This is the upright that guides a robot's lifting chest, between a foot plate and a head plate 1,264 mm above it. From the base's middle in plan (x sideways, y to the back) and the foot plate's top, two 20 mm rails lie on y = 76 at x = ±38, from z = 78 to 1,198, with M5 screws every 60 mm, and must be kept straight; both plates have M8 screws at (±54, 88 and 127) and 5 mm dowels at (±40, 81); sheet covers touch at y = 138 with M4 screws at x = ±20, z = 88, 458, 828 and 1,198; a stop button's box is held through the cover by M4 screws at x = -54, z = 668 and 748; and an energy chain's fittings need the space beyond x = 70 and are held on the upright's side at x = 65 by M4 screws, the chain's end at y = 85, z = 606 and 626, and its trough at y = 128, z = 668, 893 and 1,118. The chest bends the upright forwards with 295 Nm at heights up to 1,057 mm, and 50 are built a year.

Stiffness matters most, as any lean is magnified at the hands. A closed box of 130 × 62 mm with a 4 mm middle rib has a second moment of about 2.0 million mm⁴. It gives way by 295,000 × 1,057² / (2 × 70,000 × 2.0 million) = 1.2 mm at the top of the travel.

The section is constant and 63 m a year are needed, so it gets its own extrusion in 6063-T6. The front face is 10 mm thick, two diameters for the rails' M5 threads. The corners are solid, so M8 threads 24 mm deep fit into both ends.

Extruded faces aren't straight enough for rails. Seats, ends and two shoulders, 3 mm high at x = ±28, are therefore milled in one set-up, and the rails lie against the shoulders.

The part in CadQuery (millimetres):

```python
"""Spine, with x and y as in the brief; z counts from the floor, so the foot plate's top is at z = 392."""

import math

import cadquery as cq

TIGHT = 0.02  # interference of a press fit
PITCH = {4: 0.7, 8: 1.25}
TOP_Z, TOP_T = 364, 8
EAR = 12
FOOT_Z, FOOT_T = TOP_Z + TOP_T, 20
COLUMN_Z = (FOOT_Z + FOOT_T, 1668)
HEAD_T = 12
HEAD_Z = COLUMN_Z[1] - HEAD_T
STOP_BOX = (68, 50)
STOP_BOX_AT = (-54, 1100)
SPINE_X, SPINE_Y, SPINE_WALL = 65, (76, 138), 5  # half width, front and back, side wall
SPINE_PORTS = [(s * 54, y) for s in (1, -1) for y in (88, 127)]
SPINE_DOWEL, SPINE_DOWEL_AT, RAIL_SHOULDER = (5, 16), (40, 81), 3
COVER_SCREW_X, COVER_SCREW_Z = 20, (480, 850, 1220, 1590)
RAIL_X = 38
RAIL_Z = 470
RAIL_L = 1120
RAIL_PITCH = 60
RAIL_W = 20
RAIL_HOLES = [20 + RAIL_PITCH * k for k in range(RAIL_L // RAIL_PITCH + 1)]
CHAIN_Y = (2, 102)
CHAIN_FIXED_Z = 1010
CHAIN_SCREW_Y = -17
CHAIN_SCREW_Z = (8, -12)
TROUGH_SCREW_Y = 128
TROUGH_SCREW_Z = (1060, 1285, 1510)


def both(points):
    """A half outline and its mirror image."""
    return [*points, *((-x, y) for x, y in reversed(points) if x)]


def holes(face, places, d, depth):
    """Cylinders from a face; the sign of the depth is along the face's workplane normal."""
    return face.pushPoints(places).circle(d / 2).extrude(depth)


def tapped(face, places, d, depth):
    """Blind threads, with the core drilled three pitches further."""
    core = round(d - PITCH[d] + 0.001, 1)
    return holes(face, places, d, depth).union(
        holes(face, places, core, depth + math.copysign(3 * PITCH[d], depth))
    )


def spine_section():
    """Outline and voids of the extrusion: a box with a middle rib, solid corners for the end screws and a thick face for the rails, whose seats and shoulders are milled."""
    (y0, y1), w, edge = SPINE_Y, SPINE_WALL, RAIL_X - RAIL_W / 2
    void = [(2, y0 + 10), (44, y0 + 10), (44, y0 + 21), (SPINE_X - w, y0 + 21), (SPINE_X - w, y1 - 20), (44, y1 - 20), (44, y1 - w - 1), (2, y1 - w - 1)]
    return both([(edge, y0 - RAIL_SHOULDER), (edge, y0), (SPINE_X, y0), (SPINE_X, y1)]), [void, [(-x, y) for x, y in void[::-1]]]


bottom = cq.Workplane("XY", origin=(0, 0, COLUMN_Z[0]))
top = cq.Workplane("XY", origin=(0, 0, HEAD_Z))
front = cq.Workplane("XZ", origin=(0, SPINE_Y[0], 0))
back = cq.Workplane("XZ", origin=(0, SPINE_Y[1], 0))
side = cq.Workplane("YZ", origin=(SPINE_X, 0, 0))

rail_screws = [(s * RAIL_X, RAIL_Z + z) for s in (1, -1) for z in RAIL_HOLES]
cover_screws = [(s * COVER_SCREW_X, z) for s in (1, -1) for z in COVER_SCREW_Z]
chain_screws = [(CHAIN_Y[1] + CHAIN_SCREW_Y, CHAIN_FIXED_Z + z) for z in CHAIN_SCREW_Z]
trough_screws = [(TROUGH_SCREW_Y, z) for z in TROUGH_SCREW_Z]
stop_box_screws = [(STOP_BOX_AT[0], STOP_BOX_AT[1] + s * (STOP_BOX[0] + EAR) / 2) for s in (1, -1)]

shape, voids = spine_section()
spine = bottom.polyline(shape).close().extrude(HEAD_Z - COLUMN_Z[0])
for void in voids:
    spine = spine.cut(bottom.polyline(void).close().extrude(HEAD_Z - COLUMN_Z[0]))

spine = (
    spine.cut(tapped(bottom, SPINE_PORTS, 8, 24))
    .cut(tapped(top, SPINE_PORTS, 8, -24))
    .cut(holes(front, rail_screws, 5, -10))
    .cut(holes(back, cover_screws, 4, SPINE_WALL + 1))
)

# dowel seats: reamed, with the drill's end and tip beyond
drill, reamed = SPINE_DOWEL[0] - 0.2, SPINE_DOWEL[1] / 2 + 2
fit = SPINE_DOWEL[0] - TIGHT
seat = (
    cq.Workplane("XZ")
    .polyline([
        (0, 0),
        (fit / 2, 0),
        (fit / 2, reamed),
        (drill / 2, reamed),
        (drill / 2, reamed + 0.7),
        (0, reamed + 0.7 + 0.3 * drill),
    ])
    .close()
    .revolve(360, (0, 0, 0), (0, 1, 0))
)
for s in (1, -1):
    x, y = s * SPINE_DOWEL_AT[0], SPINE_DOWEL_AT[1]
    spine = spine.cut(seat.translate((x, y, COLUMN_Z[0])))
    spine = spine.cut(seat.mirror("XY").translate((x, y, HEAD_Z)))

spine = (
    spine.cut(tapped(side, chain_screws, 4, -10))
    .cut(tapped(side, trough_screws, 4, -8))
    .cut(tapped(back, stop_box_screws, 4, 10))
)

result = spine
```
